- What it does: takes the push of the clamp springs into a drawbar, guides the bar's end, receives the release rod and shows two sensors where the bar is.
- Datum: the shaft's rear end, rearward positive. Shaft bore 16.1 mm.
- Disc springs (16 mm outside) press on its front face, at -11 with no holder, -13 clamped and -16 released. Force up to 1.85 kN.
- Drawbar: M6 x 1 thread, 12 mm long, with a 2.5 mm air bore to be continued.
- Release rod: 9 mm tip, chamfered to an 8 mm flat, resting at +15.5; it must clear this part by 1 mm. Push up to 3.2 kN, at standstill.
- Sensors: 5 mm diameter, pointing inward, tips 12.5 mm from the axis, at +6.5 and +4. Range 0.8 mm.
- A fixed ceiling at +15 has an 18 mm hole.
- Assembly: this part goes into the shaft first; the rear bearings (25 mm bore) and their M25 x 1 nut then pass over it.
- Speed 24,000 rpm; 1,500 a year.

One turned piece does all four jobs. Its 16.05 mm body slides in the shaft's bore, with 11 mm inside at the least. It is 25.5 mm long, so its head rests 1 mm short of the rod.

The flange is 23.6 mm across. Its front stands at +7.5 with no holder, and still clears the shaft's end by 2.5 mm at release. It is 3 mm thick, the same as the travel from clamped to released. The two places therefore meet without overlapping, and each sensor can tell them apart.

Assembly sets that width: the bearings' M25 x 1 nut passes over the flange and is only 23.92 mm inside its thread, 0.08 mm too little for a 24 mm flange. At 23.6 mm there is 0.16 mm all round. With the sensors' tips at 12.5 mm, the gap to them is 0.7 mm, too near the end of their 0.8 mm range. I therefore ask their designer to set them 0.2 mm further in, 12.3 mm from the axis, which makes the gap 0.5 mm.

The M6 thread is 13.5 mm deep and takes the whole end of the bar; a 2.5 mm bore carries the air on. The 4 mm high head has flats 14 mm apart for a spanner.

At 3.2 kN the rod presses on the head with 3,200 / 45 = 71 MPa. I use 42CrMo4, hardened against that repeated contact, and grind the guide. A shallow groove in front of the flange gives the wheel room.

CAD program (FreeCAD, mm):

```python
"""Drawbar nut. Guides the bar in the shaft; its flange is the sensors' target, its head takes the push rod.
Z = 0 is its front face, which stands 11 mm inside the shaft's rear end with no holder; Z points rearward."""

import FreeCAD as App
import Part
from FreeCAD import Vector

BARREL_D = 80
EDGE = 0.5
NECK = 2
SHAFT_L = 208
UNDERCUT = 0.3
STACK_BORE = 16.1
STACK_SEAT = 94
DRAWBAR_THREAD = 6
BLOW_D = 2.5
BUSH_L = 6
GUIDE_D = STACK_BORE - 0.05
TARGET_D = 23.6  # passes through the rear bearings' M25 x 1 nut
TARGET_T = 3
TARGET_GAP = 7.5
TARGET_FLATS = 14
DRAW_NUT_HEAD = 4
STACK_L = 97
SCREWS = {3: (0.5, 3.4, 6), 4: (0.7, 4.5, 7.5), 5: (0.8, 5.5, 9.5), 6: (1, 6.6, 11)}
DRAW_NUT_TAP = 13.5
Z_NOSE = 4
Z_STACK = Z_NOSE + STACK_SEAT + BUSH_L
Z_DRAW_NUT = Z_STACK + STACK_L
Z_TARGET = Z_NOSE + SHAFT_L + TARGET_GAP
DRAW_NUT_L = Z_TARGET + TARGET_T + DRAW_NUT_HEAD - Z_DRAW_NUT


def revolved(*corners):
    """Revolves a half section of (diameter, z) corners about Z; a third number chamfers its corner."""
    points = [Vector(0, d / 2, z) for d, z, *_ in corners]
    outline = []
    for i, corner in enumerate(corners):
        p = points[i]
        if len(corner) == 3:
            for neighbour in (points[i - 1], points[(i + 1) % len(points)]):
                outline.append(p + (neighbour - p).normalize() * corner[2])
        else:
            outline.append(p)
    half = Part.Face(Part.makePolygon(outline + outline[:1]))
    return half.revolve(Vector(0, 0, 0), Vector(0, 0, 1), 360)


def tapped(size, z, depth):
    """Blind threads, drilled three pitches deeper."""
    pitch = SCREWS[size][0]
    thread = Part.makeCylinder(size / 2, depth, Vector(0, 0, z))
    drill = Part.makeCylinder((size - pitch) / 2, depth + 3 * pitch, Vector(0, 0, z))
    return thread.fuse(drill)


def flats(across, z, length):
    """Two spanner flats, square to Y."""
    return [Part.makeBox(BARREL_D, 4, length, Vector(-BARREL_D / 2, y, z)) for y in (across / 2, -across / 2 - 4)]


target = Z_TARGET - Z_DRAW_NUT
head = target + TARGET_T
neck_d = GUIDE_D - 2 * UNDERCUT

part = revolved(
    (BLOW_D, 0),
    (GUIDE_D, 0, 0.2),
    (GUIDE_D, target - NECK),
    (neck_d, target - NECK),
    (neck_d, target),
    (TARGET_D, target, 0.3),
    (TARGET_D, head, 0.3),
    (GUIDE_D, head),
    (GUIDE_D, DRAW_NUT_L, EDGE),
    (BLOW_D, DRAW_NUT_L),
)
part = part.cut(tapped(DRAWBAR_THREAD, 0, DRAW_NUT_TAP))
for flat in flats(TARGET_FLATS, head, DRAW_NUT_HEAD):
    part = part.cut(flat)

result = part.removeSplitter()
Part.show(result)
```
